A rope drum on a camera slider sits in a removable cartridge; this part is the cartridge's inner end and locks it to the drive. All heights are from the outer face of a fixed ring. The ring has a 24.4 mm hole and, 2.2 to 4 mm behind its face, a track for bayonet lugs between radii 10.2 and 13.8 mm. Its gates, at 20, 140 and 260 degrees, pass lugs of 20, 36 and 20 degrees between the centres of their round ends, which then turn on by 40 degrees. A 19.2 mm toothed shaft comes through the middle. In front, a sleeve of 33.6 mm bore starts at the face and is joined by three radial 1.5 mm pins, 2 mm up, at 90, 230 and 310 degrees when locked. The drum, 26 mm across, starts at 4.3 mm. Its 3 mm rope arrives 6.5 mm up at radius 14.5, meets the drum at 90 degrees, runs round it against the count of the angles, clockwise as seen from outside, and must move outward 3.125 mm each turn. It can press inward with 65 N. When the drum runs the other way, the rope presses a like ramp at the sleeve's far end outward as hard, and only this part holds the sleeve. 150 a year.

Three jobs meet here: locking, closing the sleeve, and moving the rope along.

A 24 mm neck carries three lugs, 1.4 mm thick, that reach to radius 13.6 mm and so lie 1.4 mm behind the ring's edge. The middle one is wider, so the cartridge enters only one way round. Behind and in front the lugs have 0.2 mm of play in their track. Drawn outward with 65 N, even at their tips, they bend at 12.5 MPa, where sintered PA12 bears some 45.

Above the neck, a disc of 33.4 mm, 4 mm thick, fills the sleeve and leaves the drum 0.3 mm. Three radial holes of 1.65 mm take the pins, which are glued. The bore is 20 mm, clear of the toothed shaft.

On the disc stands a helical ramp between radii 13.4 and 16.2 mm. It rises 2.7 mm over 310 degrees, at the rope's own lead, and lifts the arriving turn so that the next has room. Lugs, ramp and cross holes in one piece suit sintered PA12; a mould would need slides for the pin holes.

The model, in build123d:

```python
"""Cage base. z points outward along the drum's axis; the ring's outer face lies at z = 39."""

import math
from build123d import *

LEAD_IN = 0.3


def polar(r, angle):
    return r * math.cos(math.radians(angle)), r * math.sin(math.radians(angle))


ROPE_D = 3
COVER_FACE = 35
RING_FACE = 39
NECK_D, NECK_BORE = 24, 20
LUGS = [(60, 20), (180, 36), (300, 20)]  # place and arc: the wide one lets the cartridge in only one way round
LUG_W = 3.2
LUG_PLAY = 0.2
LUG_TRACK = 1.8
CAGE_R = 19
CAGE_BORE = 33.6
CAGE_BASE = 43
CAGE_PINS = (90, 230, 310)
CAGE_PIN = (1.5, 6)
DRUM_D = 26
ROPE_R, ROPE_Z, ROPE_TURNS = (DRUM_D + ROPE_D) / 2, (45.5, 58), 4
ROPE_LEAD, RAMP_ARC, RAMP_GAP = (ROPE_Z[1] - ROPE_Z[0]) / ROPE_TURNS, 310, 0.4


def figure(points):
    with BuildSketch() as sketch:
        Polygon(*[p[:2] for p in points], align=None)
        for x, y, edge in (p for p in points if len(p) == 3):
            corner = sketch.vertices().sort_by_distance((x, y, 0))[0]
            if edge > 0:
                fillet(corner, edge)
            else:
                chamfer(corner, -edge)
    return sketch.sketch


def discs(d, places=((0, 0),)):
    with BuildSketch() as sketch:
        with Locations(*[p[:2] for p in places]):
            Circle(d / 2)
    return sketch.sketch


def pad(sketch, start, end, plane=Plane.XY, mode=Mode.ADD):
    extrude(plane.offset(start) * sketch, end - start, dir=plane.z_dir, mode=mode)


def pocket(sketch, start, end, plane=Plane.XY):
    pad(sketch, start, end, plane, Mode.SUBTRACT)


def rim(part, end):
    """The outer edges of the lowest (0) or highest (-1) face."""
    return part.faces().filter_by(Plane.XY).sort_by(Axis.Z)[end].outer_wire().edges()


def lug_shapes(play=0, turn_by=0):
    """The three bayonet lugs, or the room that they sweep."""
    short = math.degrees(play / (NECK_D / 2)) * bool(turn_by)  # the ends of a track stop its lug
    arcs = [Edge.make_circle(NECK_D / 2, start_angle=at - span / 2 - turn_by + short, end_angle=at + span / 2 - short) for at, span in LUGS]
    with BuildSketch() as sketch:
        for arc in arcs:
            SlotArc(arc, LUG_W + 2 * play)
    return sketch.sketch


def radial(angle, z):
    """A plane through the z axis that looks outward at angle; its y is along the axis."""
    return Plane((0, 0, z), (*polar(1, angle + 90), 0), (*polar(1, angle), 0))


CAGE_PIN_PLANES = [radial(angle, (RING_FACE + CAGE_BASE) / 2).offset(CAGE_R - CAGE_PIN[1]) for angle in CAGE_PINS]


def rope_ramp(outside):
    """Lifts the arriving rope by one lead in a turn, so that the turns slide along the drum and none rides over the next."""
    top, inside = ROPE_Z[0] - ROPE_D / 2 - RAMP_GAP, DRUM_D / 2 + RAMP_GAP
    section = Plane.XZ * figure([(inside, top - 4), (outside, top - 4), (outside, top), (inside, top)])
    with BuildPart(mode=Mode.PRIVATE) as ramp:
        sweep(section, Edge.make_helix(ROPE_LEAD, ROPE_LEAD * RAMP_ARC / 360, ROPE_R, (0, 0, top), lefthand=True), is_frenet=True)
        split(bisect_by=Plane.XY.offset(CAGE_BASE - 0.5))
    return Rot(0, 0, 90) * ramp.part


with BuildPart() as base:
    pad(discs(CAGE_BORE - 0.2), RING_FACE, CAGE_BASE)
    chamfer(rim(base, -1), LEAD_IN)
    add(rope_ramp(CAGE_BORE / 2 - 0.6))
    pad(discs(NECK_D), COVER_FACE + LUG_PLAY, RING_FACE)
    pad(lug_shapes(), COVER_FACE + LUG_PLAY, COVER_FACE + LUG_TRACK - LUG_PLAY)
    pocket(discs(NECK_BORE), COVER_FACE, CAGE_BASE)
    for plane in CAGE_PIN_PLANES:
        pocket(discs(CAGE_PIN[0] + 0.15), -0.5, CAGE_PIN[1], plane)

result = base.part
```
